The piston rack of a burette rises out of the top of its electronic head at every filling. Splashed reagent must not follow it back in, so the moving end needs a flexible cover.

Heights are from the crown of the head.
- Lower end: a round opening, 22 mm across, in a wall 2.5 mm thick. The crown is arched, and lies about 0.7 mm lower at the opening's sides.
- Upper end: a cap on the rack with a groove 16 mm across and 3 mm long. The groove's top edge moves from 41.5 (empty) to 137.5 (full).
- Inside: the 8 mm rack, its teeth greased, and the cap's 20 mm rim below the groove.
- The head's front face is 26 mm from the rack's axis; the cover should not overhang it.
- It should add hardly any force to the drive.
- Both ends fitted by hand, without tools.
- Acid and alkali splashes, 15 to 40 °C.
- 2,000 a year.

The cover must stretch to more than three times its shortest length, so a plain sock is out and I fold it. EPDM rubber stands acids and alkalis. Mineral grease swells it, so the rack must have PFPE grease; silicone grease would spare the rubber too, but it is a poor lubricant between the steel teeth of rack and pinion.

Nine folds share the travel. At full stroke each opens to about 14.5 mm, while its two flanks offer 2 x 8.8 = 17.6 mm, so the rubber unfolds and is not stretched. When empty, the inner bends are the widest part: eight at 3.2 mm, plus 6.7 mm for the ends and about 2 mm for the two end flanks, make 34 mm, and 41.5 mm is available.

The flanks are 0.8 mm thick to keep the force low. The crests are 48.8 mm across, inside the head's front face, and the folds stay 26.4 mm wide inside, clear of the cap's rim.

A collar with a bead on each side of the wall snaps into the crown. The groove between the beads is 2 mm long, 0.5 mm less than the wall, so the beads grip the wall and follow its arch. They must do the sealing, as the collar is only as wide as the opening: with a groove of 2.9 mm, 0.4 mm more than the wall, splashes could creep past. The top has a 15.6 mm hole that grips the 16 mm groove. The moulding is stripped off its core through the collar, which stretches from 19 to about 44 mm.

The part in FreeCAD (millimetres):

```python
"""Bellows."""

from math import acos, atan2, cos, hypot, sin
import FreeCAD as App
import Part
from FreeCAD import Vector

SPOUT_Z = 250
FLOOR = 31  # foot of the burette's glass cylinder, above the spout's axis
DRAWN = 30
PISTON_H = 20
FLOOR_Z = SPOUT_Z + FLOOR
PISTON_Z = FLOOR_Z + DRAWN
AXLE_Z = 450.5
WALL = 2.5
HEAD_TOP = 44.5
RACK_L = 219
RACK_Z = PISTON_Z + PISTON_H
FOLDS, FOLD_PITCH, FOLD_FIRST, CREST_R, ROOT_R, SKIN = 9, 7.2, 6.5, 24.4, 14, 0.8
CREST_ROUND, ROOT_ROUND, CREST_HOLLOW = 1.3, 0.8, 0.8
BEAD_R, COLLAR_R, COLLAR_BORE_R = 13.4, 11, 9.5
CAP_T = 3.5
CAP_NECK_R = 8
CAP_NECK = 3
CAP_H = 20
BELLOWS_Z = AXLE_Z + HEAD_TOP
BELLOWS_H = RACK_Z + RACK_L + CAP_H - CAP_T - BELLOWS_Z


def bellows_section():
    crest, root = CREST_R - CREST_ROUND, ROOT_R + ROOT_ROUND
    lean = acos((CREST_ROUND + ROOT_ROUND) / hypot(crest - root, FOLD_PITCH / 2)) - atan2(crest - root, FOLD_PITCH / 2)  # of the flanks

    def folds(inset, tip):
        """One face of the folds, from below; gives its edges and its two ends."""
        edges, ends = [], []
        for i in range(2 * FOLDS - 1):
            r, round_ = (root, -ROOT_ROUND - inset) if i % 2 else (crest - (tip + inset - CREST_ROUND) / sin(lean), tip)
            z = FOLD_FIRST + i * FOLD_PITCH / 2
            low, high = [Vector(r + round_ * sin(lean), 0, z + s * abs(round_) * cos(lean)) for s in (-1, 1)]
            if ends:
                edges.append(Part.LineSegment(ends[-1], low).toShape())
            edges.append(Part.Arc(low, Vector(r + round_, 0, z), high).toShape())
            ends += [low, high]
        return edges, ends[0], ends[-1]

    def polyline(start, points, end):
        return Part.makePolygon([start] + [Vector(r, 0, z) for r, z in points] + [end]).Edges

    top, under = BELLOWS_H, 0.3 - WALL  # the groove is 0.5 shorter than the wall, so that the beads grip it
    (outside, out0, out1), (inside, in0, in1) = folds(0, CREST_ROUND), folds(SKIN, CREST_HOLLOW)
    collar = polyline(in0, [(COLLAR_BORE_R, 4), (COLLAR_BORE_R, under - 1.5), (BEAD_R - 0.5, under - 1.5), (BEAD_R - 0.5, under), (COLLAR_R, under), (COLLAR_R, -0.2), (BEAD_R - 0.8, -0.2), (BEAD_R, 0.8), (BEAD_R, 3.2)], out0)
    neck = polyline(out1, [(BEAD_R, top - 3.5), (BEAD_R, top - 1.2), (BEAD_R - 1.2, top), (CAP_NECK_R - 0.2, top), (CAP_NECK_R - 0.2, top - CAP_NECK), (BEAD_R - 2, top - CAP_NECK), (BEAD_R - 1, top - 4.2)], in1)
    return Part.Face(Part.Wire(outside + neck + inside[::-1] + collar))


bellows = bellows_section().revolve(Vector(0, 0, 0), Vector(0, 0, 1), 360)

result = bellows
Part.show(result)
```
